Needed: two a year of a support for the greasing brush of a large internal gear.

The gear turns about an upright axis above a steel deck. Its tooth tips lie at a radius of 952 mm, and its teeth reach from 180 to 280 mm above the deck. The brush is 100 mm high, has a G1/4 threaded end 11 mm long, and measures 40 mm from its seat to the tooth tips. It must sit at mid-height of the teeth and point outward. A grease tube with a G1/4 fitting arrives from the opposite side. The brush drags on the teeth with perhaps 50 N. Up to 400 mm above the deck are free. The deck can be welded.

Brush and tube lie on one line, so the post itself can be the fitting between them. It is a 25.4 mm square bar of S235, sawn to 250 mm and welded upright on the deck with its outer face at a radius of 912 mm.

One G1/4 thread goes right through, 230 mm above the deck, which is the middle of the teeth. The brush takes 11 mm of it, and the other 14 mm are left for the tube's fitting. No separate union is needed.

The thread sets the bar's size: at 13.16 mm across it leaves about 6 mm of steel on each side. Strength does not matter here, as 50 N at 230 mm bends the foot to about 4 MPa. Sawing and one tapped hole give the piece its form.

CAD program (FreeCAD, mm):

```python
"""Brush post. It stands on the deck at z = 0, and x points outward from the gear's axis, which lies at x = -899.3.

INNER_RACE_Z, the lower end of the teeth, and DECK_TOP are heights above the floor.
"""

import FreeCAD as App
import Part
from FreeCAD import Vector

INNER_RACE_Z = 900
GEAR_FACE = 100
DECK_TOP = 720
LUBE_THREAD = 13.16
BRUSH_POST_W = 25.4
BRUSH_POST_H = 250
BRUSH_Z = INNER_RACE_Z + GEAR_FACE / 2

BRUSH_PORT = Vector(BRUSH_POST_W / 2, 0, BRUSH_Z - DECK_TOP)

post = Part.makeBox(BRUSH_POST_W, BRUSH_POST_W, BRUSH_POST_H,
                    Vector(-BRUSH_POST_W / 2, -BRUSH_POST_W / 2, 0))
port = Part.makeCylinder(LUBE_THREAD / 2, BRUSH_POST_W, BRUSH_PORT, Vector(-1, 0, 0))

result = post.cut(port)
Part.show(result)
```
